The thin plastic canopy of a small helicopter needs a support on each side at the rear. The same part should fit left and right, 400 a year.

Datum: the frame plate's outer face. The canopy's inner skin is about 88 mm out from it. There the skin faces outward, but leans about 30° to the rear and upward. A rubber grommet fills the 3 mm between your part and the skin. An M4 screw comes in square to the skin and is undone often, for service. The plate has two M3 threads, 24 mm apart, on a line square to the way the skin leans.

Someone may lean on the canopy with 50 N. Sun, engine shaking and pesticide mist are to be expected. We don't want to pay for a mould.

The head must face a slanting skin while the foot sits flat. That would take awkward set-ups on a mill, but costs nothing extra in a printed part. Sintered PA12 is tough and needs no mould.

The foot is 36 x 18 mm and 5 mm thick, with two 3.4 mm holes for the M3 screws. From it a round stem tapers from 16 to 12 mm, since the bending grows toward the foot. There 50 N gives about 50 × 87 / 402 = 11 MPa, roughly a quarter of the nylon's strength.

The stem ends in a 15 mm head, 13 mm long and square to the skin. Its 5.6 mm hole, 11 mm deep, takes a brass M4 insert, because a thread in nylon would wear out with frequent service. The hole has the width that the usual heat-set M4 insert needs; one of 5 mm would be 0.6 mm too narrow, and the insert would not seat properly. If the insert's maker gives another size, that one applies. The wall around the hole is 4.7 mm.

The post is symmetrical about the plane in which it leans, so one shape serves both sides.

The part in CadQuery (millimetres):

```python
"""Rear post."""

import math
import cadquery as cq

HALF = 42  # middle to the inside of a side plate
PLATE = 3
OUTSIDE = HALF + PLATE
CANOPY_FOOT = 330
CANOPY_ROWS = [
    (-392, 22, 372, 2.0), (-380, 44, 440, 2.1), (-358, 66, 488, 2.2), (-325, 88, 512, 2.3), (-265, 121, 540, 2.3), (-185, 162, 585, 2.25),
    (-100, 197, 606, 2.45), (-30, 203, 600, 2.6), (40, 203, 590, 2.8), (110, 202, 588, 2.8), (175, 192, 582, 2.7), (260, 166, 554, 2.55),
    (345, 136, 515, 2.45), (420, 105, 472, 2.35), (468, 78, 437, 2.25), (497, 56, 408, 2.15), (514, 36, 376, 2.05), (522, 20, 350, 2.0),
]
POSTS, POST_BOLTS, POST_FOOT = {"Front post": (338, 411), "Rear post": (-195, 470)}, 24, 5
Y = cq.Vector(0, 1, 0)
Z = cq.Vector(0, 0, 1)
SIDES = (-1, 1)  # right, left
GROMMET_IN = 3


def canopy_arch(x, half, crown, fullness):
    points = []
    for k in range(13):
        c, s = math.cos(math.pi * k / 12), math.sin(math.pi * k / 12)
        r = (abs(c) ** fullness + abs(s) ** fullness) ** (-1 / fullness)
        points.append(cq.Vector(x, half * r * c * (1 - 0.05 * r * s), CANOPY_FOOT + (crown - CANOPY_FOOT) * r * s))
    return cq.Wire.assembleEdges([
        cq.Edge.makeSpline(points, parameters=list(range(13))),
        cq.Edge.makeLine(points[-1], points[0]),
    ])


def canopy_plug():
    """The room inside the canopy, over which it is formed."""
    return cq.Solid.makeLoft([canopy_arch(*row) for row in CANOPY_ROWS])


def post_seat(name):
    """Where a left-hand post meets the inside of the canopy, and the way out through it."""
    x, z = POSTS[name]
    plug = canopy_plug()
    inside = max(plug.Faces(), key=lambda f: f.Area())
    line = cq.Edge.makeLine(cq.Vector(x, 0, z), cq.Vector(x, 300, z))
    point = max(line.intersect(plug).Vertices(), key=lambda v: v.Y).Center()
    normal = inside.normalAt(point)
    return point, normal * math.copysign(1, normal.y)


name = "Rear post"

point, normal = post_seat(name)
out = cq.Vector(math.hypot(normal.x, normal.z), 0, normal.y).normalized()
face = Z * (point.y - OUTSIDE) - out * GROMMET_IN
head = cq.Plane(origin=face, xDir=Y, normal=-out)

stem = cq.Solid.makeLoft([
    cq.Wire.makeCircle(16 / 2, Z, Z),
    cq.Wire.makeCircle(12 / 2, face - out * 12, out),
])
foot = (
    cq.Workplane("XY")
    .slot2D(POST_BOLTS + 12, 18, 90)
    .pushPoints([(0, s * POST_BOLTS / 2) for s in SIDES])
    .circle(3.4 / 2)
    .extrude(POST_FOOT)
)

result = (
    cq.Workplane(obj=stem)
    .union(cq.Workplane(head).circle(15 / 2).extrude(13))
    .union(foot)
    .cut(cq.Workplane(head).circle(5.6 / 2).extrude(11))  # for an M4 heat-set insert
)
```
